- One moving half of a tailplane, on a spar that turns it 20° each way.
- Datum: aircraft centre plane and the root's leading edge; x outboard, y aft.
- Spar: carbon tube, 8 across, along x at y = 44, ending at x = 180.
- Root: a fixed cap fills the middle out to x = 10, and the spar's bush stands out of it to x = 10.4.
- Right half: this one mirrored, with the servo's horn let into its root. The horn is 3.04 thick and reaches from 7 ahead of the spar's axis to 29 behind it.
- Rudder: hinged on the centre plane at y = 140, and 10.8 thick there. It swings 25° to each side between the trailing corners of the two roots, which must leave it free when they are down.
- Area: the tailplane needs 0.08 m² in all, within 600 span. The spar should lie just ahead of the aerodynamic centre, to spare the servo.
- Load: 13 N up or down on this half.
- Every 8 g at the tail shifts the aircraft's balance by 1 mm.
- Sun and light rain.
- 100 a year.

A chord of 165 mm falling to 130 mm, out to x = 275, gives half of the 0.08 m². With 18 mm of sweep the aerodynamic centre comes about 2 mm behind the spar.

Mass decides the build: a hollow ASA shell with 0.6 mm walls and a 9% thick section. The spar carries the bending as far as x = 180, in a bore with a 1 mm wall round it. A 1 mm web along the spar line ties upper and lower skin over the whole span. Beyond the spar's end the shell alone carries roughly a third of the load, about 0.2 N m.

The half is printed standing on its root. The closed cell ends near the tip in a 45° roof, since support inside could never be taken out. The last 7 mm at the trailing edge are solid, because the section thins there from 2.4 to 1 mm, and two walls would leave no more than a slit between them. The root starts at x = 10.6, 0.2 mm clear of the spar's bush, and its rear corner is cut away by 5.4 × 16 mm for the rudder. From y = 34 to 76 the root is solid out to x = 16.6, because the mirrored half takes the horn there.

The model, in CadQuery:

```python
"""Left tailplane half."""

import cadquery as cq

TAILPLANE_WALL = 0.6
TAILPLANE_SOLID = (7, 3)  # the hollow ends so far from the trailing edge and from the tip
TAIL = (275, 165, 130, 18)  # half span, root chord, tip chord, sweep of the leading edge
TAIL_FOIL = (0.09, 0, 0.5)
TAIL_SPAR_Y = 44
TAIL_SPAR = (8, 6, 180)
TAIL_ROOT = 10.6
RUDDER_NOTCH = (5.4, 16)  # width and length of the corner that each half leaves free for the rudder
ELEVATOR_HORN_T = 3.04
ELEVATOR_HORN = ((-7, 6), (29, 4.6), (29, -19.5), (6, -8.5), (-7, -6))  # along the chord and up, from the spar


def block(x0, x1, y0, y1, z0, z1):
    return cq.Workplane("XY", origin=(x0, y0, z0)).box(x1 - x0, y1 - y0, z1 - z0, centered=False)


def spar_bore(d, length):
    return cq.Workplane("YZ", origin=(0, TAIL_SPAR_Y, 0)).circle(d / 2).extrude(length)


def foil_point(foil, chord, u, side, inset=0.0):
    """A point of a four-digit section, from its leading edge; side is 1 above and -1 below."""
    thick, camber, edge = foil

    def point(u):
        half = 5 * thick * (0.2969 * u ** 0.5 - 0.126 * u - 0.3516 * u ** 2 + 0.2843 * u ** 3 - 0.1036 * u ** 4)
        mean = camber / 0.16 * (0.8 * u - u * u) if u < 0.4 else camber / 0.36 * (0.2 + 0.8 * u - u * u)
        return cq.Vector(u * chord, (mean + side * half) * chord + side * edge * u)

    way = (point(u + 1e-5) - point(u - 1e-5)).normalized() if u else cq.Vector(0, side)
    return point(u) + cq.Vector(way.y, -way.x) * (side * inset)


def foil_side(foil, chord, lead, side, inset=0.0, end=None):
    last = 1 if end is None else (end - lead) / chord
    return [foil_point(foil, chord, last * (k / 16) ** 2, side, inset) + cq.Vector(lead, 0) for k in range(17)]


def tail_chord(x):
    """The tailplane's chord and leading edge."""
    half, root, tip, sweep = TAIL
    return root - (root - tip) * x / half, sweep * x / half


def wire(x, inset=0.0, short=0.0, thin=1.0):
    """The tailplane's section at x."""
    chord, lead = tail_chord(x)
    foil = (TAIL_FOIL[0] * thin, *TAIL_FOIL[1:])
    end = lead + chord - TAILPLANE_SOLID[0] if inset else None
    upper = foil_side(foil, chord - short, lead + short, 1, inset, end)
    lower = foil_side(foil, chord - short, lead + short, -1, inset, end)
    points = [cq.Vector(x, p.x, p.y) for p in upper[::-1] + lower[1:]]
    return cq.Wire.assembleEdges([
        cq.Edge.makeSpline(points, parameters=[float(k) for k in range(len(points))]),
        cq.Edge.makeLine(points[-1], points[0]),
    ])


def roof(ridge, top):
    """What shuts a printed cell, up to this height. Its underside slopes at 45 degrees and needs no support, which couldn't be taken out."""
    return (
        cq.Workplane("ZX")
        .polyline([(0, ridge), (12, ridge - 12), (12, top), (-12, top), (-12, ridge - 12)])
        .close()
        .extrude(TAIL[1])
    )


def make_left_tailplane_half():
    """Bonded on the spar, with which it turns beside the fin's cap."""
    half, (spar, _, spar_end) = TAIL[0], TAIL_SPAR

    room = (
        cq.Workplane(obj=cq.Solid.makeLoft([
            wire(TAIL_ROOT + 1.2, TAILPLANE_WALL),
            wire(half - 7, TAILPLANE_WALL),
            wire(half - 2, TAILPLANE_WALL, 5, 0.7),
        ], True))
        .cut(roof(half - TAILPLANE_SOLID[1], half))
        .cut(block(0, TAIL_ROOT + RUDDER_NOTCH[0] + 1.2, TAIL[1] - RUDDER_NOTCH[1] - 2, TAIL[1], -20, 20))
        .cut(block(0, TAIL_ROOT + ELEVATOR_HORN_T + 3, TAIL_SPAR_Y + ELEVATOR_HORN[0][0] - 3, TAIL_SPAR_Y + ELEVATOR_HORN[1][0] + 3, -20, 20))
        .cut(block(0, half, TAIL_SPAR_Y - 0.5, TAIL_SPAR_Y + 0.5, -20, 20))
        .cut(spar_bore(spar + 2.2, spar_end + 2))
    )
    notch = (
        cq.Workplane("XY")
        .polyline([(TAIL_ROOT, TAIL[1] - RUDDER_NOTCH[1]), (TAIL_ROOT + RUDDER_NOTCH[0], TAIL[1]), (0, TAIL[1])])
        .close()
        .extrude(10, both=True)
    )
    return (
        cq.Workplane(obj=cq.Solid.makeLoft([
            wire(TAIL_ROOT),
            wire(half - 7),
            wire(half - 2, short=3, thin=0.75),
            wire(half, short=10, thin=0.3),
        ], True))
        .cut(room)
        .cut(spar_bore(spar + 0.2, spar_end + 1))
        .cut(notch)
    )


result = make_left_tailplane_half()
```
